Close the blind end of a hydraulic cylinder and connect it to its mounting eye. All distances run from the eye's axis along the cylinder.

The eye is a round tube of 20MnV6, 65 mm outside, lying across the cylinder. The barrel, 100 bore and 114 outside, is 42CrMo4, quenched and tempered, and starts at 41. The piston's face must stop at 62. From that face a rod end and its nut stick out 17 mm toward the cap, 47.3 mm across the nut's corners. An 8 mm oil way enters through the barrel wall at 60.5, and oil must reach the piston even when it is stopped.

Pressure is 250 bar: 196 kN on the cap, and 147 kN from the piston when it stalls on its stop. Design for 100,000 full-pressure cycles, outdoors. 300 a year.

Everything here is round except the seat for the eye, so the cap is turned from a sawn S355 disc, which welds to both neighbours. Only its neck is milled.

A 99.6 mm spigot, 9 long, centres the cap in the barrel and backs the root of the girth weld. The weld's groove, 6.5 deep, is cut all on the cap. The barrel's steel hardens and can crack if it is welded cold, so this joint is preheated to about 250 °C and cooled slowly. If the piston stalls at the far end, the ring carries 196 kN / 2,195 mm² = 89 MPa.

The nose ahead of the spigot is 88 across and 12 long. It stops the piston at 62 and leaves a 6 mm ring of oil round itself, under the oil way. A recess of 50 × 18 takes the nut with 1 mm to spare. The piston's face is hollow to 60 mm, so it bears on about 3,100 mm² of the nose: 147 kN / 3,100 mm² = 47 MPa.

At the back a 62 × 54 neck is saddled to the eye, so the push goes through solid contact. The neck's two horns leave a groove for the eye's weld. Between saddle and recess 11.5 mm of steel remains.

CAD program (build123d, mm):

```python
"""Base cap. z = 0 is the neck's end, 26 mm from the eye's axis, and z points to the piston. The piston nut goes into the recess in its nose. The neck's two horns leave a groove for the eye's weld."""

from build123d import *

EYE_D = 65
EDGE = 0.5
BORE = 100
BARREL_D = 114
CAP_AT, NECK_L, NECK_W, NECK_H = 26, 7, 62, 54  # the base eye lies in a saddle of the cap's neck
CAP_RIM, CAP_SPIGOT, CAP_WELD_PREP = 8, 9, 6.5  # the girth weld's groove is all on the cap, and the spigot backs its root
CAP_RECESS_D, CAP_RECESS = 50, 18
NOSE_D = 88
CAP_NOSE = 12
ON_Z = (Align.CENTER, Align.CENTER, Align.MIN)


def section(points):
    """The half section of a turned piece, from (diameter, z) points."""
    with BuildSketch(Plane.XZ) as sketch:
        with BuildLine():
            Polyline([(d / 2, z) for d, z in points], close=True)
        make_face()
    return sketch.sketch


CAP_SPIGOT_D = BORE - 0.4
CAP_SEAM = NECK_L + CAP_RIM
CAP_L = CAP_SEAM + CAP_SPIGOT + CAP_NOSE
CAP_OUTSIDE = [(BARREL_D - 2 * EDGE, NECK_L), (BARREL_D, NECK_L + EDGE), (BARREL_D, CAP_SEAM - CAP_WELD_PREP),
               (BARREL_D - 2 * CAP_WELD_PREP, CAP_SEAM), (CAP_SPIGOT_D, CAP_SEAM), (CAP_SPIGOT_D, CAP_L - CAP_NOSE - 0.5),
               (CAP_SPIGOT_D - 1, CAP_L - CAP_NOSE), (NOSE_D, CAP_L - CAP_NOSE), (NOSE_D, CAP_L - 0.5), (NOSE_D - 1, CAP_L)]

with BuildPart() as cap:
    revolve(section([(0, NECK_L), *CAP_OUTSIDE, (0, CAP_L)]), Axis.Z)
    Box(NECK_H, NECK_W, NECK_L, align=ON_Z)
    with Locations((0, 0, -CAP_AT)):
        Cylinder(EYE_D / 2, BARREL_D, rotation=(90, 0, 0), mode=Mode.SUBTRACT)
    with Locations((0, 0, CAP_L)):
        Hole(CAP_RECESS_D / 2, CAP_RECESS)

result = cap.part
```
